- Squeezes a rubber lead packing inside a hollow stainless shaft.
- Datum: the shaft's outer end face; depths run inwards.
- Thread in the shaft: M14 x 1.5, to a depth of 37.
- It bears on a fibre washer, 12 outside and 8.2 bore, whose face is at 35.5 when tight.
- Another nipple later fills the same thread down to 15.
- Nine leads already run through it when it is tightened, so the tool must pass over them.
- Must come out again for service.
- 2,000 a year.

There is no room for a head, since the piece disappears into its own thread. I make it a threaded sleeve, M14 × 1.5 and 14 long. With its inner end at 35.5, the outer end lies at 21.5 and stays 6.5 mm clear of the second nipple.

The leads occupy the middle, so a hexagon socket is out. A slot 3 wide and 2 deep across the outer end takes a tubular key that slips over the leads.

The bore is 8.2, matching the washer, so no step catches a lead. The round edges of both ends have a chamfer of 0.8: outside it starts the thread, inside it protects the insulation. The slot runs 1.2 deeper than the chamfer, and cut straight into the bore its sides and floor would meet it in sharp edges that can cut the leads as the nipple turns. So the slotted end has a recess, 9 in diameter and as deep as the slot, which leaves 0.4 of the chamfer at its mouth. The floor of slot and recess runs into the bore over a radius of 0.3. The slot's sides end at the recess, 0.4 outside the bore, and their corners there are rounded to 0.3 too. All these edges are freed of burrs. The key keeps 1.4 of flat wall to bear on, between these corners and the root of the thread.

Stainless on stainless tends to seize, and this thread has to open again. Free-cutting brass avoids that, and it turns, threads and parts off quickly from bar.

The model, in build123d:

```python
"""Pressure nipple. Z = 0 is its slotted outer end, 21.5 deep in the shaft when tight; Z runs inwards."""

from build123d import *

ON_FACE = (Align.CENTER, Align.CENTER, Align.MIN)
NIPPLE_D = 14
LEAD_BORE = 8.2
PRESSURE_NIPPLE_L, NIPPLE_EDGE, KEY_SLOT_W, KEY_SLOT_H = 14, 0.8, 3, 2  # turned by a tubular key over the leads
KEY_RECESS_D, KEY_SLOT_R = 9, 0.3  # a recess as deep as the slot, and the radius of the edges beside the leads

with BuildPart() as nipple:
    Cylinder(NIPPLE_D / 2, PRESSURE_NIPPLE_L, align=ON_FACE)
    Hole(LEAD_BORE / 2)
    chamfer(nipple.edges().filter_by(GeomType.CIRCLE), NIPPLE_EDGE)
    with BuildSketch() as slot:
        Circle(KEY_RECESS_D / 2)
        Rectangle(2 * NIPPLE_D, KEY_SLOT_W)
        fillet(slot.vertices().sort_by_distance((0, 0))[:4], KEY_SLOT_R)  # where the slot's sides meet the recess
    extrude(amount=KEY_SLOT_H, mode=Mode.SUBTRACT)
    floor_edge = nipple.edges().filter_by(GeomType.CIRCLE).sort_by_distance((LEAD_BORE / 2, 0, KEY_SLOT_H))[0]
    fillet(floor_edge, KEY_SLOT_R)  # where the floor meets the bore

result = nipple.part
```
